Top of a jointer's sheet-steel stand. Datum: the point under the cutter's axis, midway between its two bearing blocks; x toward the infeed end, against the feed, y to the rear.

- Closes a shell of 1.5 mm sheet, 446 mm wide (x ±223) and from y -124 to 219, with 20 mm outside corners. It never comes off.
- Carries about 60 kg of ironwork standing on x ±198, y ±91. Three M10 screws come up from inside at (-183, 0), (183, -62) and (183, 62).
- Chips fall through into a chute welded below, 136 x 152 mm outside, centred on the datum.
- A drive belt rises through at y 120. There it is 73 mm across in x and 13 mm in y.
- A socket 18 mm in outside diameter must reach bolts above at (0, ±89).
- Dusty indoor workshop; 1,500 a year.

This plate is all outline and openings, so it is one flat laser-cut blank of DC01 steel with no bends. It is powder coated together with the welded cabinet. At 2.5 mm it is thicker than the 1.5 mm shell, because it carries the ironwork.

The chip opening is 130 x 146 mm. Its edges lie 3 mm inside the chute's outer faces, so chips fall clear of the chute's 1.5 mm walls. The belt opening is 82 x 40 mm and leaves nearly 5 mm on each side of the belt.

The socket holes are 20 mm across. Between them and the large openings, webs of 5 and 6 mm remain, at least twice the sheet's thickness. The M10 screws have 11 mm holes, which give the base some room to be lined up. The large openings have 4 mm corners.

The part in CadQuery (millimetres):

```python
"""Cabinet top."""

import cadquery as cq

CAB_X, CAB_FRONT, CAB_REAR, CAB_R = 223, -124, 219, 20
TOP_T = 2.5
CHUTE_Y = 76
CHUTE_X = 68
BLOCK_Y = 81
BLOCK_T = 16
BELT_Y = 120
BLOCK_BOLT_Y = BLOCK_Y + BLOCK_T / 2
BASE_SCREWS = [(-183, 0), (183, -62), (183, 62)]
SPOT_D = 20
HOOD_ROOM = 38


def rounded_plate(width, depth, radius, y=0):
    """A plate of the top's thickness with rounded corners, centred on (0, y)."""
    return (
        cq.Workplane("XY")
        .center(0, y)
        .rect(width, depth)
        .extrude(TOP_T)
        .edges("|Z")
        .fillet(radius)
    )


top = rounded_plate(2 * CAB_X, CAB_REAR - CAB_FRONT, CAB_R, (CAB_FRONT + CAB_REAR) / 2)
chute = rounded_plate(2 * CHUTE_X - 6, 2 * CHUTE_Y - 6, 4)
hood = rounded_plate(2 * HOOD_ROOM + 6, 40, 4, BELT_Y + 4)
screws = cq.Workplane("XY").pushPoints(BASE_SCREWS).circle(5.5).extrude(TOP_T)
spots = (
    cq.Workplane("XY")
    .pushPoints([(0, -BLOCK_BOLT_Y), (0, BLOCK_BOLT_Y)])
    .circle(SPOT_D / 2)
    .extrude(TOP_T)
)

result = top.cut(chute).cut(hood).cut(screws).cut(spots)
```
